The last pinion of a servo's gear train sees the highest tooth load. It turns on a fixed, hardened 2.0 mm pin. Take the washer under its lower end as zero; a bush face closes the space at 6.8 mm, and 0.3 mm of end float should remain.

It drives a brass output wheel at 11 mm centres: 33 teeth, module 0.5, 20°, shift −0.4, from −0.1 to 3.9 mm. A brass wheel 2.0 mm thick with a 4.2 mm bore is to be fixed on it, 0.5 mm clear above that output wheel.

The output stalls at 0.71 N·m; 0.3 N·m comes in through the fixed wheel, either way round. Grease is provided. 50,000 a year.

The tooth force is 86 N (0.71 N·m at 8.25 mm), and each tooth here works three times as often as the output wheel's. I choose heat-treated 42CrMo4, turned, knurled, reamed and hobbed.

The centres give 11 teeth. They need a shift of at least 0.36 to escape undercut, and have +0.4.

The toothed part is 4.4 mm long, which puts the carried wheel 0.5 mm above the output wheel. From there a seat of 4.24 mm runs on for 2.1 mm, a 0.04 press in the wheel's bore. It is smaller than the tooth roots, 4.65 mm, so the end of the teeth forms a full shoulder for the wheel. A chamfer leads the wheel on.

The total is 6.5 mm and leaves the 0.3 of float. The 2.015 mm bore runs on the pin in grease.

CAD program (FreeCAD, mm):

```python
"""Third pinion. The wheel's seat has a straight knurl; it is drawn smooth."""

import FreeCAD as App
import Part
from FreeCAD import Vector
from math import acos, cos, pi, radians, sin, tan


class Gear:
    def __init__(self, module, teeth, shift, backlash=0.015):
        self.module = module
        self.teeth = teeth
        self.shift = shift
        self.backlash = backlash


PRESSURE_ANGLE = 20
THIRD_PINION = Gear(0.5, 11, 0.4)


def tip_r(gear):
    return gear.module * (gear.teeth / 2 + 1 + gear.shift)


def root_r(gear):
    return tip_r(gear) - 2.25 * gear.module


PINION_BORE = 2.015
PRESS = 0.04
LEAD_IN = 0.15
THIRD_SEAT_D = 4.2
THIRD_SEAT_L = 2.1
THIRD_FACE = 4.4


def section(*points):
    """Half the section of a round piece, from (radius, height) points."""
    corners = [Vector(r, 0, z) for r, z in points]
    return Part.Face(Part.makePolygon(corners + corners[:1]))


def teeth(gear):
    """The outline of an involute spur gear, with a tooth on +x."""
    m, z, angle = gear.module, gear.teeth, radians(PRESSURE_ANGLE)
    tip, root, base = tip_r(gear), root_r(gear), m * z / 2 * cos(angle)
    start = max(root + m / 2, base)

    def involute(a):
        return tan(a) - a

    def half_angle(r):
        on_pitch = (pi / 2 + 2 * gear.shift * tan(angle) - gear.backlash / m) / z
        return on_pitch + involute(angle) - involute(acos(min(base / r, 1)))

    def at(r, a):
        return Vector(r * cos(a), r * sin(a), 0)

    radii = (start, (start + tip) / 2, tip)
    outline = []
    for middle in [2 * pi * k / z for k in range(z)]:
        outline += [
            Part.Arc(*[at(r, middle - half_angle(r)) for r in radii]),
            Part.Arc(*[at(tip, middle + k * half_angle(tip)) for k in (-1, 0, 1)]),
            Part.Arc(*[at(r, middle + half_angle(r)) for r in reversed(radii)]),
            Part.Arc(at(start, middle + half_angle(start)), at(root, middle + pi / z), at(start, middle + 2 * pi / z - half_angle(start))),
        ]
    return Part.Face(Part.Wire([arc.toShape() for arc in outline]))


def bore_section(d, z0, z1):
    """A through bore with a lead-in at each mouth."""
    r = d / 2
    return section((0, z0), (r + LEAD_IN, z0), (r, z0 + LEAD_IN), (r, z1 - LEAD_IN), (r + LEAD_IN, z1), (0, z1))


def seated_pinion(gear, face, seat_d, seat_l):
    """Teeth from z = 0; above them the seat that its wheel is pressed on."""
    r, top = (seat_d + PRESS) / 2, face + seat_l
    origin, axis = Vector(0, 0, 0), Vector(0, 0, 1)
    pinion = teeth(gear).extrude(Vector(0, 0, face))
    seat = section((0, face), (r, face), (r, top - 2 * LEAD_IN), (r - LEAD_IN, top), (0, top))
    pinion = pinion.fuse(seat.revolve(origin, axis, 360))
    bore = bore_section(PINION_BORE, 0, top).revolve(origin, axis, 360)
    return pinion.cut(bore).removeSplitter()


def make_third_pinion():
    return seated_pinion(THIRD_PINION, THIRD_FACE, THIRD_SEAT_D, THIRD_SEAT_L)


result = make_third_pinion()
Part.show(result)
```
